The overload trip of a 16 A circuit breaker is a bimetal strip, 4.4 mm wide, and this part holds its root, feeds it current and lets its angle be set once. Take the axis of the M2 x 5 setting screw (pitch 0.4 mm) and the top of the supply plate as datums. The plate, 5.3 mm wide, runs forward from 4.2 mm in front of the screw and starts to bend upward 10.15 mm in front of it. The strip's upper face is 3.6 mm below the plate's top, its root ends 8.6 mm behind the screw, and its working tip is 25.7 mm in front. The screw's head is held by the case, 2.5 mm above the plate's top, and a wall stands 10.5 mm behind the screw. Ribs of the case, 7 mm behind the screw, grip from above and below a 1 mm sheet whose underside is level with the plate's top. The tip must move at least 0.4 mm either way, and the strip itself must not be strained. 2,000,000 a year.

To move the strip's root without touching the strip, I fold the support into a hairpin from DC01 steel, 1 mm thick and 6 mm wide, in a progressive die. The upper leg lies on the supply plate and is brazed to it; the strip is brazed under the lower leg. The bend between them is the spring.

The screw passes a 2.6 mm hole in the upper leg and threads into a drawn collar on the lower one, which gives 1.7 mm of M2 thread where the bare sheet has 1 mm. It acts 9.7 mm from the bend and the tip is 35.4 mm from it, so one turn moves the tip 0.4 × 35.4/9.7 = 1.5 mm.

In front of the brazed joint the lower leg steps up by 1.1 mm, so the strip can bow freely beneath it. Beside the hole 3.4 mm² remains, or 4.7 A/mm². Copper plating helps the brazing.

The model, in CadQuery:

```python
"""Bimetal support.

X runs backward, Y up and Z across the width. The setting screw's axis is at X -7.6, Z 4.1,
and the top of the supply plate is at Y 24.9.
"""

import cadquery as cq

SEAM = 4.1
SUPPORT_PATH = [(-17.6, 25.4), (2.1, 25.4), (2.1, 21.8), (-2.6, 21.8), (-4.5, 22.9), (-10.6, 22.9)]  # middle line
SUPPORT_THICKNESS = 1
SUPPORT_RADIUS = 0.7  # inside of the bends
SUPPORT_SPAN = (1.1, 7.1)  # w from, to
CALIBRATION = (-7.6, 27.4)
CALIBRATION_D = 2
CALIBRATION_COLLAR = 0.7
CALIBRATION_HOLE = 2.6


def bent_strip(path, thickness, radius, span):
    """A strip around the middle line, with concentric bends."""
    points = [cq.Vector(*point) for point in path]
    directions = [(b - a).normalized() for a, b in zip(points, points[1:])]
    normals = [cq.Vector(-d.y, d.x, 0) for d in directions]

    left, right, bends = [], [], []
    for point, n0, n1 in zip(points, normals[:1] + normals, normals + normals[-1:]):
        miter = (n0 + n1) * (thickness / 2 / (1 + n0.dot(n1)))
        left.append(point + miter)
        right.append(point - miter)
        turn = n0.cross(n1).z
        if abs(turn) > 1e-6:
            inner, outer = (left[-1], right[-1]) if turn > 0 else (right[-1], left[-1])
            bends += [(inner, radius), (outer, radius + thickness)]

    strip = (
        cq.Workplane("XY", origin=(0, 0, span[0]))
        .polyline(left + right[::-1])
        .close()
        .extrude(span[1] - span[0])
    )
    for corner, rounding in bends:
        middle = (corner.x, corner.y, (span[0] + span[1]) / 2)
        strip = strip.edges(cq.selectors.NearestToPointSelector(middle)).fillet(rounding)
    return strip


support = bent_strip(SUPPORT_PATH, SUPPORT_THICKNESS, SUPPORT_RADIUS, SUPPORT_SPAN)

# threaded collar for the calibration screw, and the hole that gives access to it
collar_height = SUPPORT_THICKNESS / 2 + CALIBRATION_COLLAR
collar_plane = cq.Workplane("XZ", origin=(CALIBRATION[0], SUPPORT_PATH[-1][1], SEAM))
access_plane = cq.Workplane("XZ", origin=(CALIBRATION[0], SUPPORT_PATH[0][1], SEAM))

collar = collar_plane.circle((CALIBRATION_D + SUPPORT_THICKNESS) / 2).extrude(-collar_height)
bore = collar_plane.circle(CALIBRATION_D / 2).extrude(collar_height, both=True)
access = access_plane.circle(CALIBRATION_HOLE / 2).extrude(SUPPORT_THICKNESS, both=True)

result = support.union(collar).cut(bore).cut(access)
```
